- Steering fin of an underwater vehicle, one of four, turning ±25° on a radial shaft.
- It must give at least 25 N of side force at 4.5 knots, with little torque on the shaft.
- Datum: the shaft's axis, heights from the hull's axis.
- Hull skin: 108.4 mm high 40 mm ahead of the shaft, 101.2 at it, 94 at 30 mm behind and 77.9 at 90 mm behind.
- Shaft: Ø9.95, ending at 140. From 112 up it has a flat 4 mm from its axis, with an M4 thread square to the flat at 130.
- A Ø26 collar on the shaft ends at 100. A notch in its rear, 16 mm wide, leaves no collar under the fin from 9 mm behind the axis on.
- In that notch stands a Ø4 stop pin, fixed in the hull 11.5 mm behind the axis and ending at 99.5.
- Tip below 225, so that the keel touches ground first.
- Drive: up to 5.5 N m if the fin jams.
- Seawater, sun, knocks; 48 a year.

With a 105 mm chord and the tip at 207 mm, the fin has about 0.0115 m². At 4.5 knots that gives 31 N at a lift coefficient of 1. The section is a symmetric foil, 16 mm thick low down and 13 at the tip. At mid-span the shaft lies 27 mm behind the leading edge, a quarter of the chord, where the lift acts, so torque stays low.

The root follows the hull 2 mm above the skin. It clears the collar by 3 mm at the shaft and by 1 mm beside the notch, and the two turn together. The stop pin stands still, and the root passes only 0.5 mm above it (100.0 against 99.5), so a fin that sits low would rub there; check that gap when the fin is fitted.

A D-shaped bore takes the torque on the shaft's flat, and one countersunk M4 screw holds the fin on. At 0.5 N m the flat sees about 3 MPa. A jam at 5.5 N m brings about 33 MPa on average, close to what the nylon stands, so it may mark the bore; that needs a test.

Solid PA12 weighs about as much as the water it displaces. It is sintered, then tumbled smooth.

The part in CadQuery (millimetres):

```python
"""Fin."""

import math
import cadquery as cq

CLEAR = {3: 3.4, 4: 4.5, 5: 5.5, 6: 6.6}
SUNK_HEAD = 2.24  # ISO 10642: head over thread


def sin(degrees):
    return math.sin(math.radians(degrees))


def cos(degrees):
    return math.cos(math.radians(degrees))


def tan(degrees):
    return math.tan(math.radians(degrees))


def cone_r(x):
    if x <= CONE_BREAK:
        return HULL_R - CONE_ARC + math.sqrt(CONE_ARC**2 - x * x)
    return cone_r(CONE_BREAK) - (x - CONE_BREAK) * tan(CONE_ANGLE)


HULL_R = 115
CONE_ARC, CONE_ANGLE = 620, 15
CONE_BREAK = CONE_ARC * sin(CONE_ANGLE)
FIN_X = 130
FIN_CHORD, FIN_LEAD, FIN_SWEEP, FIN_T, FIN_TIP_R = 105, 31, 7, 15, 207
FIN_ROOT = [(x, cone_r(FIN_X + x) + 2) for x in (-40, 0, 30, 90)]
FIN_SHAFT_D = 10
FIN_SHAFT_TO = 140
FIN_FLAT = 4
FIN_SCREW_R = 130
FIN_FLAT_FROM = 112


def foil(chord, thickness, origin):
    """A symmetric NACA section with its leading edge at the origin and a blunt trailing edge."""
    stations = [(1 - cos(9 * k)) for k in range(1, 11)]
    side = [(chord * t, 5 * thickness * (0.2969 * t**0.5 - 0.126 * t - 0.3516 * t**2 + 0.2843 * t**3 - 0.0955 * t**4)) for t in stations]
    points = [*side[::-1], (0, 0), *[(x, -y) for x, y in side]]
    return cq.Workplane("XY", origin=origin).spline(points).close().val()


low = FIN_ROOT[-1][1] - 5
blade = cq.Solid.makeLoft(
    [
        foil(FIN_CHORD, FIN_T + 1, (-FIN_LEAD, 0, low)),
        foil(FIN_CHORD, FIN_T - 2, (FIN_SWEEP - FIN_LEAD, 0, FIN_TIP_R)),
    ],
    True,
)

root = (
    cq.Workplane("XZ")
    .polyline([*FIN_ROOT, (FIN_ROOT[-1][0], 0), (FIN_ROOT[0][0], 0)])
    .close()
    .extrude(FIN_T, both=True)
)

bore_r = FIN_SHAFT_D / 2 + 0.1
flat_x = math.sqrt(bore_r**2 - FIN_FLAT**2)
round_bore = cq.Workplane("XY").circle(bore_r).extrude(FIN_FLAT_FROM + 0.5)
flat_bore = (
    cq.Workplane("XY")
    .moveTo(-flat_x, FIN_FLAT)
    .threePointArc((0, -bore_r), (flat_x, FIN_FLAT))
    .close()
    .extrude(FIN_SHAFT_TO + 1)
)

fin = cq.Workplane(obj=blade).cut(root).cut(round_bore).cut(flat_bore)
fin = (
    fin.copyWorkplane(cq.Workplane("ZX", origin=(0, FIN_T / 2, FIN_SCREW_R)))
    .pushPoints([(0, 0)])
    .cskHole(CLEAR[4], 4 * SUNK_HEAD + 0.4, 90, depth=4)
)

result = fin
```
